The plate joins a tugger's swivelling drive to its vertical guides. Origin: the swivel axis; x forward. Its underside is 190 above the ground.

- Swivel housing: spigot 84, flange 120 below the plate, four M8 threads on a 104 circle.
- Four ball bushes at (±70, ±80): body 45, flange 74 below, four M6 screws each on a 60 circle, from below. A spring, 58 outside, stands on the plate round each.
- Lifting screw: M10 at (0, -102).
- Two stop posts: M8, radius 74, at ±74.5°.
- Two switches: M12 x 1, radius 74, at ±96°.
- Encoder standoffs: M3 at (50, ±14).
- Grease nipple: points rearward from the flange's edge at x -60, 5 below the plate. A gun must reach it.

The tyres push with up to 900 N at ground level. Free space: x ±200, y ±170. 200 a year.

The bushes must run parallel to each other and square to the swivel, so the five seats matter most. I cut the outline by laser from 12 mm S235, then mill the underside down to 10 mm and bore all five in one set-up, each with a lead-in below, where housing and bushes enter. The flanges are drawn against that underside, and it sets the bushes square more than bores 10 deep can; a rolled face would tilt them.

A 900 N push at the ground brings 900 x 0.195 = 176 N m into the plate. Half goes to each pair of bushes. The narrowest cut, along the x axis through both notches and the swivel bore, keeps 16 + 21 = 37 mm of width; it is bent when the drive is swivelled and pushes sideways. Even if all 88 N m bent it, that would be 143 MPa, against a yield of 235 MPa, and the housing's flange, screwed on below, takes a share. Strength is enough, with 1.6 in hand; the 10 mm gives the lifting screw and the screws of bushes and stop posts proper threads, without nuts.

The outline is 216 x 236. Its R38 corners are concentric with the bushes and cover their flanges by 1 mm. At the rear a notch 70 wide runs in to x -58. Without it the plate would lie 5 mm above the nipple's axis, and a gun's nozzle would not go on. The front edge has a notch of the same width.

The part in CadQuery (millimetres):

```python
"""Carriage plate."""

import math
import cadquery as cq

PLATE_T = 10
SWIVEL_D, SWIVEL_FLANGE, SWIVEL_PCD = 84, 120, 104
CARRIAGE = (216, 236)
SHAFT_GRID = (140, 160)
BUSH_OD = 45
BUSH_PCD = 60
LIFT_Y = -102
SWIVEL = 90
STOP_R = 74
STOP_D = 20
LIMIT_ANGLE = 96
LIMIT_D = 12
READER_AT = (50, 14)
CLEAR = {3: 3.4, 4: 4.5, 5: 5.5, 6: 6.6, 8: 9, 10: 11, 12: 13.5}


def grid(x, y):
    return [(i * x / 2, j * y / 2) for i in (-1, 1) for j in (-1, 1)]


def polar(radius, angle):
    a = math.radians(angle)
    return (radius * math.cos(a), radius * math.sin(a))


def circle_of(diameter):
    return [polar(diameter / 2, a) for a in (45, 135, 225, 315)]


def on(frames, places):
    return [(fx + px, fy + py) for fx, fy in frames for px, py in places]


STOP_ANGLE = SWIVEL - 2 * math.degrees(math.asin(STOP_D / 2 / STOP_R))
LIFT = (0, LIFT_Y)
STOPS = [polar(STOP_R, a) for a in (STOP_ANGLE, -STOP_ANGLE)]
LIMITS = [polar(STOP_R, a) for a in (LIMIT_ANGLE, -LIMIT_ANGLE)]
READER_POSTS = [(READER_AT[0], s * READER_AT[1]) for s in (1, -1)]

# a grease gun reaches the nipple
recesses = (
    cq.Workplane("XY")
    .pushPoints([(-CARRIAGE[0] / 2, 0), (CARRIAGE[0] / 2 + 5, 0)])
    .rect(CARRIAGE[0] - SWIVEL_FLANGE + 4, 70)
    .extrude(-PLATE_T)
    .edges("|Z")
    .fillet(20)
)

plate = (
    cq.Workplane("XY")
    .rect(*CARRIAGE)
    .extrude(-PLATE_T)
    .edges("|Z")
    .fillet(38)
    .cut(recesses)
)

# seats, with a lead-in below
plate = plate.pushPoints([(0, 0)]).hole(SWIVEL_D)
plate = plate.pushPoints(grid(*SHAFT_GRID)).hole(BUSH_OD)
plate = plate.faces("<Z").edges().filter(lambda e: e.IsClosed()).chamfer(0.5)

plate = (
    plate
    .pushPoints(on(grid(*SHAFT_GRID), circle_of(BUSH_PCD))).hole(6)
    .pushPoints([LIFT]).hole(10)
    .pushPoints(circle_of(SWIVEL_PCD)).hole(CLEAR[8])
    .pushPoints(STOPS).hole(8)
    .pushPoints(LIMITS).hole(LIMIT_D)  # M12 x 1, for the proximity switches
    .pushPoints(READER_POSTS).hole(3)
)

result = plate
```
